- Carries both rear drives of a robot and swings 8° each way about a lengthwise pivot, so that all wheels stay on the floor.
- Datum: floor, centre between the wheels; x to the rear, z up, mm.
- Pivot axis: y = 0, z = 48. Fixed bearing hangers face it at x 106.5 and 182.5. An M5 screw at each end clamps a 10.5 mm collar to this part.
- Motor brackets lie underneath at z = 25.3, with M4 screws at x 141.35 and 171.35, y ±90 and ±108. No spanner reaches the rear row from above.
- Motors, 36 mm across, lie along y at x 156.35, z 50.
- Brackets' inner bends start at y ±115.2.
- The fixed floor ends at x 103.
- Each wheel pushes up with 54 N at y ±177.4.
- 400 a year.

The wheels bend this part like a beam held in the middle, with 54 x 177.4 = 9,600 N mm at the pivot. A flat plate would be too limp, so I bend up a flange at the front and the rear. Both rise to a rounded ear at the pivot.

The rear flange runs the full 230 mm, past the brackets' screws, and is still 14 mm high at its ends. It carries most of the moment, at an estimated 70 MPa. The front flange can be shorter.

I laser-cut 2.28 mm 5052-H32, which bends well, and fold it twice. The flanges stand at x 108 and 181, so 1.5 mm remains to each hanger. The floor's top is 4.4 mm below the motors.

The front row of bracket holes is plain, for lock nuts. The rear row and the pivots get drilled holes for clinch nuts, which need no spanner. The floor has a 130 x 40 mm slot under the motors.

The model, in OpenSCAD:

```openscad
// Rocker. Carries both rear motors; its underside lies on z = 0.

$fn = 96;
eps = 0.01;

M4_CLEAR = 4.5;

AXLE_X = 312.7 / 2;
BOTTOM_Z = 25.3;
LOBE_HALF = 115;
DECK_CORNER_R = 3;
BRACKET_SCREW_DX = 30;
BRACKET_SCREW_Y = [90, 108];
NUT_ROW_X = AXLE_X - BRACKET_SCREW_DX / 2;
CLINCH_ROW_X = AXLE_X + BRACKET_SCREW_DX / 2;
CLINCH_M4_HOLE = 5.4;
CLINCH_M5_HOLE = 6.4;
PIVOT_Z = 48;
ROCKER_T = 2.28;
ROCKER_BEND_R = 2.3;
ROCKER_FRONT = 108;
ROCKER_REAR = 181;
ROCKER_LOBE = [[115, 105], [134, LOBE_HALF]];
FRONT_FLANGE = [72, 8];  // half length, end height
REAR_FLANGE = [LOBE_HALF, 14];
ROCKER_EAR_R = 10;
ROCKER_WINDOW_X = 148;
ROCKER_WINDOW = [40, 130];

outer_r = ROCKER_T + ROCKER_BEND_R;

// Arc that rounds corner b on a clockwise path from a to c.
function rounded(a, b, c, r, steps = 16) =
    let (
        u = (a - b) / norm(a - b),
        v = (c - b) / norm(c - b),
        half = acos(u * v) / 2,
        centre = b + (u + v) / norm(u + v) * r / sin(half),
        from = b + u * r / tan(half) - centre,
        start = atan2(from[1], from[0])
    )
    [for (i = [0:steps])
        let (angle = start - i * (180 - 2 * half) / steps)
        centre + r * [cos(angle), sin(angle)]];

module screw_row(x, d) {
    for (side = [-1, 1], y = BRACKET_SCREW_Y)
        translate([x, side * y]) circle(d = d);
}

module rocker_floor() {
    front = [ROCKER_FRONT + outer_r, FRONT_FLANGE[0]];
    neck = [ROCKER_LOBE[0][0], FRONT_FLANGE[0] + 3];
    rear = [ROCKER_REAR - outer_r, LOBE_HALF];
    half = concat(
        [front, neck],
        rounded(neck, ROCKER_LOBE[0], ROCKER_LOBE[1], DECK_CORNER_R),
        rounded(ROCKER_LOBE[0], ROCKER_LOBE[1], rear, DECK_CORNER_R),
        [rear]
    );
    difference() {
        polygon(concat(
            [for (p = half) [p[0], -p[1]]],
            [for (i = [len(half) - 1:-1:0]) half[i]]
        ));
        screw_row(NUT_ROW_X, M4_CLEAR);
        screw_row(CLINCH_ROW_X, CLINCH_M4_HOLE);
        hull()
            for (side = [-1, 1])
                translate([ROCKER_WINDOW_X, side * (ROCKER_WINDOW[1] - ROCKER_WINDOW[0]) / 2])
                    circle(d = ROCKER_WINDOW[0]);
    }
}

// One upright flange, from the end of its bend at y = 0.
module rocker_flange(half_length, end_height) {
    pivot = [0, PIVOT_Z - BOTTOM_Z - outer_r];
    below = 4 * DECK_CORNER_R;
    difference() {
        intersection() {
            offset(r = DECK_CORNER_R) offset(delta = -DECK_CORNER_R)
                hull() {
                    translate(pivot) circle(ROCKER_EAR_R);
                    translate([-half_length, -below])
                        square([2 * half_length, end_height - outer_r + below]);
                }
            translate([-half_length, 0]) square([2 * half_length, PIVOT_Z]);
        }
        translate(pivot) circle(d = CLINCH_M5_HOLE);
    }
}

// Section of a bend about its centre, running slightly into the floor and the flange.
module bend_section(steps = 24) {
    polygon(concat(
        [[-eps, -outer_r]],
        [for (i = [0:steps]) let (a = -90 + 90 * i / steps) outer_r * [cos(a), sin(a)]],
        [[outer_r, eps], [ROCKER_BEND_R, eps]],
        [for (i = [0:steps]) let (a = -90 * i / steps) ROCKER_BEND_R * [cos(a), sin(a)]],
        [[-eps, -ROCKER_BEND_R]]
    ));
}

// Bend and flange, with the outer face at face_x; way is the side that it faces.
module bent_flange(face_x, way, flange) {
    translate([face_x, 0, outer_r])
        mirror([way < 0 ? 1 : 0, 0, 0]) {
            translate([-outer_r, 0, 0]) rotate([90, 0, 0])
                linear_extrude(2 * flange[0], center = true) bend_section();
            translate([-ROCKER_T, 0, 0]) rotate([90, 0, 90])
                linear_extrude(ROCKER_T) rocker_flange(flange[0], flange[1]);
        }
}

union() {
    linear_extrude(ROCKER_T) rocker_floor();
    bent_flange(ROCKER_FRONT, -1, FRONT_FLANGE);
    bent_flange(ROCKER_REAR, 1, REAR_FLANGE);
}
```
